- In one breaker pole, this part leads the arc from the opening contact into a stack of steel plates. It also carries the bimetal and its calibration screw.
- Datum: F is forward of the rail's front face, H up from the case's lower end, in mm.
- Arc plates: H 17 to 37, the rearmost face at F 3.95. This part forms the last gap, under 1 wide.
- Open contact: its end stands at F 20, H 46 to 50. The arc must jump across, so that fault current leaves the bimetal.
- Supply strap: copper, 4.8 wide, underside at H 71.7, ending at F 5. Permanent joint, 10 A.
- Bimetal: its foot, 4.2 wide, lies against a face at F 9.2, H 65 to 68.5.
- Set screw: M2 x 6 at H 66.5, turned from behind. It must tilt the bimetal's foot forward and hold its setting.
- Nothing may lie behind F 2.1. The chamber is 7.2 wide.
- Two per breaker, 2,000,000 a year; up to 110 °C.

One strip, 1 x 4.8 mm, does both jobs. Steel is enough, because load current crosses only about 6 mm of it: 0.13e-3 × 6 / 4.8 = 0.16 mΩ, or 16 mW at 10 A. It is stamped and bent with inner radii of 0.8 mm, then copper plated so that the arc runs easily.

- **Horn:** it reaches forward to F 17.5, about 2.5 mm from the open contact. Its sloping underside leads the arc back and down.
- **Long leg:** it runs down to H 16, past the whole stack, 0.75 mm behind the last plate.
- **Free leg:** the top end folds forward and down, and the bimetal is welded to its front. The set screw pushes on its back and bends it, so the foot tilts.
- **Collar:** drawn 0.8 mm out of the strip. It gives the M2 thread 1.8 mm, or 4.5 turns, where the flat strip would give 2.5.

A 2 mm hole in the horn locates the strip in the die.

The model, in CadQuery:

```python
"""Arc runner. The calibration screw runs in its collar and bends the free leg, which tilts the bimetal's foot forward.

X is -F, so the front is negative; Y is H; Z runs across, from the middle of the strip's width.
"""

import cadquery as cq

PLATE_W, BEND_R = 4.8, 0.8
CAL_Y = 66.5
CAL_D = 2
CAL_LONG = 6
CAL_COLLAR = 0.8
RUNNER_T, RUNNER_X, RUNNER_LOW, RUNNER_TOP, RUNNER_HORN = 1, -2.7, 16, 71.2, (-17, 49, 53.8)
LEG_X, LEG_LOW = RUNNER_X - CAL_LONG, 64.5

# Its horn takes the arc off the moving contact, and so takes the bimetal out of a short circuit; its free leg carries the bimetal
PATH = [(RUNNER_X, RUNNER_LOW), (RUNNER_X, 42), RUNNER_HORN[:2], RUNNER_HORN[::2], (RUNNER_X, RUNNER_HORN[2]),
        (RUNNER_X, RUNNER_TOP), (LEG_X, RUNNER_TOP), (LEG_X, LEG_LOW)]


def skin(path, thick, radius):
    """The corners of a bent strip's left face, each with its bend radius (0 at the ends)."""
    points = [cq.Vector(*p) for p in path]
    ways = [(b - a).normalized() for a, b in zip(points, points[1:])]
    corners = []
    for i, point in enumerate(points):
        a, b = ways[max(i - 1, 0)], ways[min(i, len(ways) - 1)]
        p = point + cq.Vector(0, 0, thick / 2).cross(a + b) * (1 / (1 + a.dot(b)))
        bend = 0 if i in (0, len(points) - 1) else radius + (a.cross(b).z < 0) * thick
        corners.append((p.x, p.y, bend))
    return corners


corners = skin(PATH, RUNNER_T, BEND_R) + skin(PATH[::-1], RUNNER_T, BEND_R)

runner = cq.Workplane("XY").polyline([c[:2] for c in corners]).close().extrude(PLATE_W / 2, both=True)
for x, y, bend in corners:
    if bend:
        runner = runner.edges(cq.selectors.NearestToPointSelector((x, y, 0))).fillet(bend)

# for the die's pilot
pilot = cq.Workplane("XZ", origin=(-9, RUNNER_HORN[2], 0)).circle(1).extrude(1.5 * RUNNER_T, both=True)

collar = (
    cq.Workplane("YZ", origin=(RUNNER_X, CAL_Y, 0))
    .circle((CAL_D + RUNNER_T) / 2)
    .extrude(-(RUNNER_T / 2 + CAL_COLLAR))
)
bore = (
    cq.Workplane("YZ", origin=(RUNNER_X + RUNNER_T / 2, CAL_Y, 0))
    .circle(CAL_D / 2)
    .extrude(-(RUNNER_T + CAL_COLLAR))
)

result = runner.cut(pilot).union(collar).cut(bore)
```
